Needed: 600 pivot pins a year for the wheel arms of a mobile robot. Each must go in and come out from the robot's outside, with one tool.

Along the axis, from the face of a threaded steel seat on the frame:
- The seat has an M16 thread 20 deep, then 8 of free depth.
- From 28 to 36 stands a steel support plate with a 25 mm bore.
- From 36.4 to 109.4 is the arm's hub, over the flanges of its two PTFE-lined bushes. Their bore is 25 and their flanges are 35 across. Leave 0.4 of end play outside the hub too.
- The robot's cover begins at 136.

The arm loads the pin with 4 kN across its axis, between 53 and 93, and rocks about 2 degrees either way. The lined bushes need a hard, smooth surface.

One piece does it all: a shoulder bolt with its own M16 stud, 24 long, and a hexagon head of 36 across flats. The head is 10 thick, ends at 119.8 and retains the hub.

The shoulder is 109.8 long, so the head stops 0.4 short of the hub's flange. It is ground to 24.95 to run in the bushes and pass the support plate.

The arm hangs outside that plate. At its outer face the bending is up to 4000 x 57 = 228 N m, which gives 150 MPa in the 24.95 section. 42CrMo4 carries that easily, and takes the induction hardening that the lined bushes ask for.

A neck of 13 x 3.5 behind the stud lets the shoulder seat flat on the frame. The seat holds 4 x 61/32 = 7.6 kN sideways, which would shear the neck with 57 MPa if friction gave nothing. A shallow groove under the head gives the grinding wheel its run-out.

CAD program (CadQuery, mm):

```python
"""Rocker pin. z = 0 is the shoulder that seats on the frame's threaded seat."""

import math

import cadquery as cq

PLATE = 8
WEB_Y = 152
CHEEK_Y = 208
BOSS_L = 70
PIN_D, PIN_HEAD, PIN_STUD, PIN_NECK, RELIEF = 25, (36, 10), (16, 24), (13, 3.5), (2, 0.3)  # a shoulder bolt with a hexagon head
PIVOT_NUT = (34, 20)  # the threaded seat, welded to the frame, so that the pin is turned from outside
RUN = 0.05
END_PLAY = 0.4
ROCKER_BUSH = (25, 28, 21.5, 35)
LEAD_IN = 0.5
WEB_OUT = WEB_Y + PLATE
BOSS_Y = CHEEK_Y + PLATE + END_PLAY + (ROCKER_BUSH[1] - ROCKER_BUSH[0]) / 2
PIN_Y = WEB_OUT + PIVOT_NUT[1]
PIN_L = 2 * BOSS_Y + BOSS_L - CHEEK_Y - PLATE - PIN_Y

pin = cq.Workplane("XY").circle((PIN_D - RUN) / 2).extrude(PIN_L).faces("<Z").edges().chamfer(2 * LEAD_IN)
stud = cq.Workplane("XY").circle(PIN_STUD[0] / 2).extrude(-PIN_STUD[1]).faces("<Z").edges().chamfer(3 * LEAD_IN)
head = (
    cq.Workplane("XY")
    .workplane(offset=PIN_L)
    .polygon(6, PIN_HEAD[0] / math.cos(math.pi / 6))
    .extrude(PIN_HEAD[1])
)
pin = pin.union(stud).union(head)

for z, d, width in ((0, *PIN_NECK), (PIN_L, PIN_D - 2 * RELIEF[1], RELIEF[0])):  # reliefs at the shoulders
    pin = pin.cut(cq.Workplane("XY").workplane(offset=z).circle(PIN_HEAD[0] / 2).circle(d / 2).extrude(-width))

result = pin
```
